The upper arm of a toy robot joins a shoulder pad to an elbow block. It is split lengthwise, on a plane square to the shoulder pivot, and this part is one half. Datum: the pivot and the split plane.

- Pad: a boss 5.1 mm across on the pivot. The room for the arm's head is 20.9 mm across. A friction ring, 5 × 2, presses on one face of the head and three ribs on the other, each 6.6 mm from the split. The pad's stops fit a 13 mm shank.
- Elbow block: its top wall lies from 16.4 to 18.0 mm below the pivot, with a 10.1 mm hole. Inside it, flat ribs stand 13.7 mm apart. The arm must neither pull out nor twist.
- Both neighbours are themselves halves that close round the arm.
- Holding torque at the pivot: 30 mN m.
- For two arms a robot: 400,000 halves a year.

Since pad and block both close round the arm, the halves need no screws or glue of their own: the neighbours hold them together. I make the half symmetrical about the arm's length, so two alike make an arm and one tool serves left, right, front and back.

The head is 20 mm across and 6.6 mm deep, with a flat face for the ring and ribs. It is cored to a 1.6 mm face, with an 8.2 mm boss round a 5.4 mm bore for the pivot.

The shank is 13 mm, then drops to a 10 mm neck that passes the block's wall. Below the wall a square collar, 13.2 mm wide in the finished arm, does two jobs: it is too big for the hole, and it sits between the block's ribs with 0.25 mm a side, so the arm can't twist. The shank is hollow, to spare material and to keep its wall near the head's 1.6 mm. A 7 mm hollow that narrows to 3 mm would leave a wall of 3 mm, and 5 mm at the lower end, and ABS so thick sinks on the outside and cools slowly. So the hollow is 9.4 mm across, which leaves a 1.8 mm wall, and keeps that width down to 14.4 mm below the pivot. From there on, a 6 mm hole runs through neck and collar: the neck's wall is 2 mm, where a 3 mm hole would leave 3.5.

It is moulded in ABS.

The part in CadQuery (millimetres):

```python
"""Upper arm half."""

import math
import cadquery as cq

WALL = 1.6  # shells
DRAFT = 1
PIN_DRAFT = 0.7


def slope(degrees):
    return math.tan(math.radians(degrees))


BALL_D, BALL_HALF, ARM_D = 20, 6.6, 13  # the upper arm's round head and its shank
UPPER_ARM = 34
BLOCK_TOP = 17.6  # over the elbow


def make_upper_arm_half():
    """Two alike make an upper arm; its square collar keys it in the elbow block. Origin on the pivot, in the split; Y up."""
    r, shank, top = BALL_D / 2, ARM_D / 2, UPPER_ARM - BLOCK_TOP

    head = (
        cq.Workplane("XZ")
        .polyline([(0, 0), (r, 0), (r - 0.2, BALL_HALF - 1.6), (r - 1.7, BALL_HALF), (0, BALL_HALF)])
        .close()
        .revolve(360, (0, 0, 0), (0, 1, 0))
    )
    arm = (
        cq.Workplane("XY")
        .polyline([(0, -3), (shank, -3), (shank, -top + 0.2), (shank - 1.5, -top + 0.1),
                   (shank - 1.5, -top - 3), (0, -top - 3)])
        .close()
        .revolve(180, (0, 0, 0), (0, -1, 0))
    )

    # the square collar, drafted, with the same corner radius at both ends
    inset = 2 * BALL_HALF * slope(DRAFT)
    foot = cq.Sketch().rect(13.2, 1.7).vertices().fillet(0.4)
    end = cq.Sketch().rect(13.2 - inset, 1.7 - inset).vertices().fillet(0.4)
    collar = (
        cq.Workplane("XY", origin=(0, -top - 2.85, 0))
        .placeSketch(foot, end.moved(cq.Location(cq.Vector(0, 0, BALL_HALF))))
        .loft(ruled=True)
    )

    # what the core takes out of the shell: its rooms, less the boss that stands in them
    post = cq.Workplane("XY", origin=(0, 0, -2)).circle(8.2 / 2).extrude(BALL_HALF + 2, taper=-PIN_DRAFT)
    arm_room = (
        cq.Workplane("XY")
        .polyline([(0, -6), (4.7, -6), (4.7, -top + 2), (3, -top + 1.9), (3, -25), (0, -25)])
        .close()
        .revolve(360, (0, 0, 0), (0, -1, 0))
    )
    core = (
        cq.Workplane("XY", origin=(0, 0, -1))
        .circle((BALL_D - 3.4) / 2)
        .extrude(BALL_HALF - WALL + 1, taper=DRAFT)
        .union(arm_room)
        .cut(post)
    )

    pivot = cq.Workplane("XY", origin=(0, 0, -1)).circle(5.4 / 2).extrude(11, taper=-0.6)

    return head.union(arm).union(collar).cut(core).cut(pivot)


result = make_upper_arm_half()
```
